This ring sits above the metal diaphragm of a gas regulator and seals its rim without a gasket. Build rate is 1,000 a year.

Heights are from the rim's upper face. The 0.18 mm foil is 57 mm across and lies in a 57.2 mm nest. Below it the body's ledge is flat from 53.6 mm diameter outwards. Further in, from 50 to 52 mm, the rim of a seat holder pushes up with about 1.4 kN and must be kept flush with the ledge. A bonnet presses on the ring from above with 22 kN, from 40 mm diameter outwards.

Between 49.2 and 32 mm the foil arches up to 0.9 mm. It needs backing if the outlet climbs to 17.2 bar.

A 35 mm steel plate moves up and down through the middle. Its 39 mm flange rests 4.62 mm up and must stop after 0.8 mm of downward travel, under at most 890 N. No gas reaches the ring. Temperature: −26 to 74 °C.

A metal-to-metal seal needs high pressure on a narrow track. The lower land therefore ends at 54.6 mm and steps back 0.3 mm beyond. With the ledge starting at 53.6 mm, the foil is pinched on a ring 0.5 mm wide, 85 mm². That gives (22,000 − 1,400) / 85 = 240 MPa. A land out to the edge would spread the force over about three times the area.

The same land reaches inwards over the seat holder's rim and keeps it flush.

Inside, the underside is hollowed 1.1 mm deep and blends down to the land. The arch has about 0.2 mm of room at its crest, then lies against the hollow under overpressure.

The bore is 35.3 mm, which guides the moving plate with 0.15 mm all round. The thickness is 4.62 − 0.8 = 3.82 mm, so the top face is the flange's stop.

Since the ring stays dry, free-cutting 303 does. It is turned and passivated.

The model, in OpenSCAD:

```openscad
// Clamp plate. Its hollow backs the convolution under overpressure.

$fn = 180;

LEDGE_Z = 44;
ROOM_D = 53;
DIAPHRAGM_D = 57;
DIAPHRAGM_T = 0.18;
DIAPHRAGM_RISE = 0.5;
WAVE_OUT = 49.2;
WAVE_H = 0.6;
BONNET_Z = 48;
PLATE_D = 35;
CLAMP_Z = LEDGE_Z + DIAPHRAGM_T;

ARC_STEPS = 16;

function unit(v) = v / norm(v);

// Points that replace corner p, where a and b are unit vectors along its two edges.
function chamfered(p, a, b, size) = [p + size * a, p + size * b];

function rounded(p, a, b, r) =
    let (
        angle = acos(a * b),
        centre = p + unit(a + b) * r / sin(angle / 2),
        start = p + a * r / tan(angle / 2) - centre,
        from = atan2(start[1], start[0]),
        turn = sign(a[1] * b[0] - a[0] * b[1]) * (180 - angle)
    )
    [for (i = [0 : ARC_STEPS])
        let (t = from + turn * i / ARC_STEPS)
        centre + r * [cos(t), sin(t)]];

// Profile to revolve, through [diameter, z]. A third number rounds that corner, or chamfers it if negative.
module half_section(corners) {
    n = len(corners);
    points = [for (c = corners) [c[0] / 2, c[1]]];
    polygon([
        for (i = [0 : n - 1])
            let (
                p = points[i],
                a = unit(points[(i + n - 1) % n] - p),
                b = unit(points[(i + 1) % n] - p),
                size = len(corners[i]) == 3 ? corners[i][2] : 0
            )
            each size > 0 ? rounded(p, a, b, size)
               : size < 0 ? chamfered(p, a, b, -size)
               : [p]
    ]);
}

top = BONNET_Z - CLAMP_Z;
bore = PLATE_D + 0.3;
hollow = DIAPHRAGM_RISE + WAVE_H;

// a narrow land seals the diaphragm's rim, at 225 N m on the nut that draws the bonnet down
module plate() {
    rotate_extrude()
        half_section([
            [WAVE_OUT, 0, 2.5], [ROOM_D + 1.6, 0], [ROOM_D + 2.2, 0.3], [DIAPHRAGM_D, 0.3, -0.3],
            [DIAPHRAGM_D, top, -0.4], [bore, top, -0.4], [bore, hollow, 0.4], [42.8, hollow, 15]
        ]);
}

plate();
```
